- Outer half of a clamp that holds a sliding frame tube on a sprayer. Loosened, the tube moves freely; tightened, it must stay put.
- Tube: 35 mm square steel with a 2 mm wall and corners of 4 mm radius.
- The opposite half has a bed 35.6 mm wide and 16.5 mm deep. It has M8 threads 20 mm deep, 35 mm either side of the tube's axis.
- The tube may be pushed lengthwise with 1,200 N.
- Screw heads shouldn't catch branches.
- Rain and mud; 50 a year.

Friction has to hold 1,200 N. With 10 kN in each of two M8 screws and a friction of 0.15 on two faces, the grip is 6 kN, five times the need.

The bed is 35.6 mm wide and 16.5 mm deep, like the one opposite. The two beds are 2 mm shallower than the tube together, so the screws always squeeze the tube before the halves meet.

Behind the tube the cap is 12.5 mm thick and 74 mm long. A round recess in the middle of its outer face, 14.5 mm wide and 1 mm deep, leaves a section modulus of 1,822 mm³. The tube's rounded corners let it bear on the bed only to 13.5 mm from its axis. The screws act 21.5 mm outside that, so bending there is 10,000 x 21.5 / 1,822 = 118 MPa, well within 6061-T6.

The screws sit in ears beside the body, with counterbores 8 mm deep that sink the heads. At 50 a year I mill it from block: outline, bed and holes from the tube side, then the face and counterbores. The inner corners of the ears have a 6.5 mm radius for the cutter.

The model, in build123d:

```python
"""Clamp cap."""

from functools import cache
from math import acos, sin, tan
from build123d import *

TUBE_35 = (35, 2, 4)
BAR = TUBE_35[0] / 2
CLEAR = {3: 3.4, 4: 4.5, 5: 5.5, 6: 6.6, 8: 9, 10: 11, 12: 12.5, 16: 16.5, 20: 20.5}
CLAMP_W, CLAMP_L, CLAMP_EAR, CLAMP_EAR_R, CLAMP_CAP, CLAMP_GAP, CLAMP_FILLET = 62, 74, 35, 10, 29, 1, 6.5


def outline(points, plane=Plane.XY):
    """A face through corners (x, y), or (x, y, radius) where they are rounded."""
    corners, edges, ends = [Vector(*p[:2]) for p in points], [], []
    for k, point in enumerate(points):
        here, radius = corners[k], point[2] if len(point) > 2 else 0
        back, on = (corners[k - 1] - here).normalized(), (corners[(k + 1) % len(points)] - here).normalized()
        half = acos(max(-1, min(1, back.dot(on)))) / 2
        reach = radius / tan(half) if radius else 0
        ends.append((here + back * reach, here + on * reach))
        if radius:
            edges.append(Edge.make_three_point_arc(ends[-1][0], here + (back + on).normalized() * (radius / sin(half) - radius), ends[-1][1]))
    edges += [Edge.make_line(a[1], b[0]) for a, b in zip(ends, ends[1:] + ends[:1]) if (a[1] - b[0]).length > 1e-6]
    return plane * Face(Wire.combine(edges)[0])


def oblong(x0, x1, y0, y1, r=0):
    return [(x0, y0, r), (x1, y0, r), (x1, y1, r), (x0, y1, r)]


def centred(width, height, r=0):
    return oblong(-width / 2, width / 2, -height / 2, height / 2, r)


def slab(points, thickness, plane=Plane.XY, mode=Mode.ADD):
    """Extrudes an outline from its plane."""
    extrude(outline(points, plane), amount=thickness, dir=plane.z_dir, mode=mode)


def rod(d, start, end, spots=((0, 0),), plane=Plane.XY, mode=Mode.ADD):
    """Cylinders square to the plane, from start to end."""
    add([Solid.make_cylinder(d / 2, end - start, Plane(plane.from_local_coords((u, v, start)), plane.x_dir, plane.z_dir)) for u, v in spots], mode=mode)


def holes(d, spots=((0, 0),), plane=Plane.XY, start=-1, end=9):
    rod(d, start, end, spots, plane, Mode.SUBTRACT)


def clamp_outline():
    """Across the clamp's screws: the tube runs along y, the ears stand out along x."""
    w, l, tip, r = CLAMP_W / 2, CLAMP_L / 2, CLAMP_EAR + CLAMP_EAR_R, CLAMP_EAR_R
    half = [(w, -l, 5), (w, -r - 5, CLAMP_FILLET), (tip, -r + 2, 7), (tip, r - 2, 7), (w, r + 5, CLAMP_FILLET), (w, l, 5)]
    return half + [(-x, -y, r) for x, y, r in half]


CLAMP_BED = BAR - CLAMP_GAP
COUNTERBORE = (14.5, 8)
CLAMP_SCREWS, CLAMP_SLOT = [(-CLAMP_EAR, 0), (CLAMP_EAR, 0)], 2 * BAR + 0.6


@cache
def make_clamp_cap():
    with BuildPart() as part:
        slab(clamp_outline(), CLAMP_CAP)
        slab(centred(CLAMP_SLOT, 2 * CLAMP_L), CLAMP_BED, mode=Mode.SUBTRACT)
        holes(CLEAR[8], CLAMP_SCREWS, end=CLAMP_CAP)
        holes(COUNTERBORE[0], CLAMP_SCREWS, start=CLAMP_CAP - COUNTERBORE[1], end=CLAMP_CAP)
        holes(COUNTERBORE[0], start=CLAMP_CAP - 1, end=CLAMP_CAP)
    return part.part


result = make_clamp_cap()
```
